Six uprights carry the upper frame of a small street sweeper, with its hood, electronics and roof fittings. Design the upright, of which 1,200 are needed a year. It stands on a chassis rail whose top is 40 mm wide, and reaches 570 mm up to the underside of a 30 mm wide top rail. Its outer face is flush with the chassis rail's outer face, where four of the six also carry a 3 mm side sheet. Its foot must stay on the rail. Beside the front two uprights an 8 mm deck plate also lies on the rail, notched to leave 3 mm on the upright's inside and 5 mm in front of it.

Each one carries up to 800 N downward over bumps. When someone shoves the machine at roof height, an upright can get 250 N sideways at its top. The air around it is damp and dusty.

The downward load is small, so the shove decides. If I ignore all help from the top rail and the side sheet, 250 N at 570 mm gives 143 N m at the foot. A 30 × 30 × 2 square tube has a section modulus of about 1,800 mm³, so it sees 78 MPa, a third of what S235 yields at.

A square section gives flat faces for the side sheet and for cross tubes from any side, and it is as wide as the top rail. It leaves 10 mm of the chassis rail free on the inside for a weld. At the front two the deck plate takes most of that, and a slot 3 mm wide and 8 mm deep is too narrow for a sound weld at the foot. Before the frame is made, the plate's notch must be cut back to leave 10 mm both inside and in front. The post is sawn square at both ends and welded, then powder-coated with the frame. The chassis rail's edge is rounded by 6 mm, so the post's outer wall stands 1.5 to 6 mm clear of it. The sum above counts on this wall, so I have the gap filled with weld through the wall's full 2 mm. It is ground flush before the side sheet goes on, which leaves the joint as thick as the wall. The top rail's edges are rounded by 4 mm and leave up to 4 mm to fill on both sides. A 4 mm vent near one end keeps the closed tube from building up pressure in the heat.

The model, in OpenSCAD, shows only the post, without its welds, and doesn't yet have the deck plate's wider notch:

```openscad
// Post.

$fn = 96;

BEAM = [40, 60, 3];
POST = [30, 30, 2];
RAIL_Z = 370;
TOP_Z = 985;
RAIL_TOP = RAIL_Z + BEAM[1] / 2;

POST_LENGTH = TOP_Z - POST[1] / 2 - RAIL_TOP;
VENT = 4;
VENT_Z = 60;
eps = 0.01;

module rounded_rectangle(width, height, r) {
    offset(r = r)
        square([width - 2 * r, height - 2 * r], center = true);
}

// A tube along z from its foot, with a vent in its -y wall, which faces the machine's middle.
module box_tube(size, length) {
    width = size[0];
    height = size[1];
    wall = size[2];
    difference() {
        linear_extrude(length)
            rounded_rectangle(width, height, 2 * wall);
        translate([0, 0, -eps])
            linear_extrude(length + 2 * eps)
                rounded_rectangle(width - 2 * wall, height - 2 * wall, wall);
        translate([0, 0, VENT_Z])
            rotate([90, 0, 0])
                cylinder(d = VENT, h = height);
    }
}

box_tube(POST, POST_LENGTH);  // sawn square; weld fills the gaps at the rails' round edges
```
